Wanted: the outer skin of a panda cub's ear, for a walking figure that children stroke and tug.

- It sits on the head's plush, which is pressed flat there over an oval of 84 × 40 mm and fades gently into the round head.
- With the flat as datum, the ear should lean well over along the oval's short axis, so that it points up, out and back on the head.
- It is sewn to the head all round its foot.
- Soft foam, cut to suit, is put in from below and fills it.
- It must look round and full from the front, with no hard edge, and be the same part on both sides.

120 a year, sewn by hand.

A panda's ear reads as a thick disc, so the skin follows a flattened egg, 92 mm wide, 86 mm tall and 28 mm thick. The egg leans 58° from the flat's normal and is cut off at the flat. What remains stands about 30 mm above the head.

The lean makes the foot longer than the disc is thick: about 92 × 46 mm. That covers nearly all of the flattened oval and gives the hand seam a long line to hold when a child tugs.

The skin is black plush, 2 mm, cut and stretched over the form, then sewn. It is fully open at its foot, so the foam goes in before the seam is closed. The shape is symmetric from left to right, so one pattern makes both ears.

The part in build123d (millimetres):

```python
"""Ear."""

import math
from functools import cache
from build123d import *

FUR = 2
FAR = 800
EAR = ((0, 0, 4), (46, 14, 43), -58, 2.1)


def oval(x, y, z, rx, ry, rz, n):
    u, v, w = abs(x) / rx + 1e-9, abs(y) / ry + 1e-9, abs(z) / rz + 1e-9
    g = (u ** n + v ** n + w ** n) ** (1 / n)
    return (g - 1) / math.hypot((u / g) ** (n - 1) / rx, (v / g) ** (n - 1) / ry, (w / g) ** (n - 1) / rz)


def touch(form, start, way):
    """Where a line from inside leaves the form, and the outward normal there."""
    (x, y, z), (u, v, w) = start, Vector(way).normalized()
    depth = lambda r: form((x + r * u, y + r * v, z + r * w))
    near, inside = 1, depth(1)
    while (outside := depth(far := near + max(-0.8 * inside, 3))) < 0:
        near, inside = far, outside
    for _ in range(4):
        r = near + (far - near) * inside / (inside - outside)
        near, inside, far, outside = (r, d, far, outside) if (d := depth(r)) < 0 else (near, inside, r, d)
    x, y, z = x + r * u, y + r * v, z + r * w
    return Vector(x, y, z), Vector(form((x + 0.01, y, z)) - d, form((x, y + 0.01, z)) - d, form((x, y, z + 0.01)) - d).normalized()


def sections(form, axis, stations, around, stretch=(1, 1, 1)):
    """Rings on the form. A station is a point inside, and the angle off the axis at which the ring is seen from it."""
    axis = Vector(axis).normalized()
    right = Vector(-1, 0, 0)
    spokes = [right * math.cos(a) + axis.cross(right) * math.sin(a) for a in (math.tau * k / around for k in range(around))]
    way = lambda spoke, a: [v * k for v, k in zip(axis * math.cos(a) + spoke * math.sin(a), stretch)]
    return [[touch(form, at, way(spoke, math.radians(a))) for spoke in spokes] for at, a in stations]


def lofted(rings, depth):
    """The solid through the rings, taken in by depth."""
    wires = []
    for ring in rings:
        points = [p - n * depth for p, n in ring]
        if ring is rings[0] or ring is rings[-1]:
            middle = sum(points, Vector()) / len(points)
            up = (points[0] - middle).cross(points[len(points) // 4] - middle).normalized()
            points = [p - up * (p - middle).dot(up) for p in points]
        half, loop = len(points) // 2, points * 2
        way = lambda k: (8 * (loop[k + 1] - loop[k - 1]) - loop[k + 2] + loop[k - 2]) / 12
        wires.append(Wire([Edge.make_spline(loop[k:k + half + 1], [way(k), way(k + half)], parameters=list(range(half + 1)), scale=False) for k in (0, half)]))
    return Solid.make_loft(wires)


@cache
def egg(centre, half, nod=0, fullness=2, depth=0, steps=16, around=24):
    """One lump as a solid, taken in by depth."""
    rings = sections(lambda p: oval(*p, *half, fullness), (0, 0, 1), [((0, 0, 0), 180 - 180 * (k + 0.25) / (steps - 0.5)) for k in range(steps)], around, stretch=half)
    return Pos(centre) * Rot(nod, 0, 0) * lofted(rings, depth)


def between(x=(-FAR, FAR), y=(-FAR, FAR), z=(-FAR, FAR)):
    return Solid.make_box(x[1] - x[0], y[1] - y[0], z[1] - z[0], Plane((x[0], y[0], z[0])))


shape = EAR
outside = egg(*shape)
inside = egg(*shape, FUR)
cut = between(z=(0, FAR))
frame = Location()
side = 1

with BuildPart() as panel:
    add(frame.inverse() * outside)
    add(cut, mode=Mode.INTERSECT)
    add(frame.inverse() * inside, mode=Mode.SUBTRACT)
    if side < 0:
        mirror(about=Plane.YZ, mode=Mode.REPLACE)

result = panel.part
```
